Inside a hand-cranked vacuum gate valve, a lever of 6 mm plate swings through 69° on a 6 mm bronze pin, 15 mm long, that is fixed in it; this part holds that pin 11 mm from the inner face of the steel bonnet. The lever's rounded end reaches 7.2 mm from the pin's axis, and around that axis there is 10 mm of room along the bonnet either way and 14.5 mm across it, with a blind screw hole behind, 8 mm along, that leaves only 2 mm of bonnet. At 3 N m on the crank the stem's Tr14 × 3 thread gives 3,000 / (6.25 × tan 13.3°) ≈ 2,000 N, taken here in full, and the same 3 N m tries to twist the lever about the stem's direction; the part works dry in high vacuum, is baked at 150 °C, and 300 are needed a year.

A fork supports the pin on both sides of the lever, so the pull does not tip it. I mill it from 15 mm square 304 and weld it to the bonnet along its two cheeks only, which keeps the heat off the thin floor of the screw hole.

The 6.4 mm slot takes the 6 mm plate with 0.2 mm a side, and leaves two cheeks of 4.3 mm. Pressure on the bronze pin is 2,000 / (2 × 4.3 × 6) ≈ 39 MPa. The cheeks' centres are 10.7 mm apart, so the twist adds about 3,000 / 10.7 = 280 N on each.

The slot's floor is 3 mm thick and clears the lever's end by 0.8 mm. A 5 mm hole through it vents the gap under the foot, which would otherwise leak gas slowly into the vacuum. The 18 mm length leaves 4 mm of metal beyond the pin hole, reamed to 6.03 mm after welding so that the pin turns freely.

The model, in build123d:

```python
"""Pivot boss."""

from build123d import *

CASE_MOUTH = 195
PLATE_T = 10
BONNET_IN = CASE_MOUTH + PLATE_T
PIN, REAM = 6, 0.03  # pin holes are reamed this much over to run, under to grip
RUN = PIN + REAM
PIVOT_X = 194
BOSS_W = 15
BOSS_L = 18
BOSS_FLOOR = 3
BOSS_VENT = 5
FORK = 6.4
CRANK_V = BONNET_IN - PIVOT_X
ON_FLOOR = (Align.CENTER, Align.CENTER, Align.MIN)

with BuildPart() as boss:
    Box(BOSS_W, BOSS_W, BOSS_L, align=ON_FLOOR)
    with Locations((0, 0, BOSS_FLOOR)):
        Box(BOSS_W, FORK, BOSS_L, align=ON_FLOOR, mode=Mode.SUBTRACT)
    Hole(BOSS_VENT / 2)  # vents the lap under its foot
    with Locations(Location((0, 0, CRANK_V), (90, 0, 0))):
        Hole(RUN / 2)

result = boss.part
```
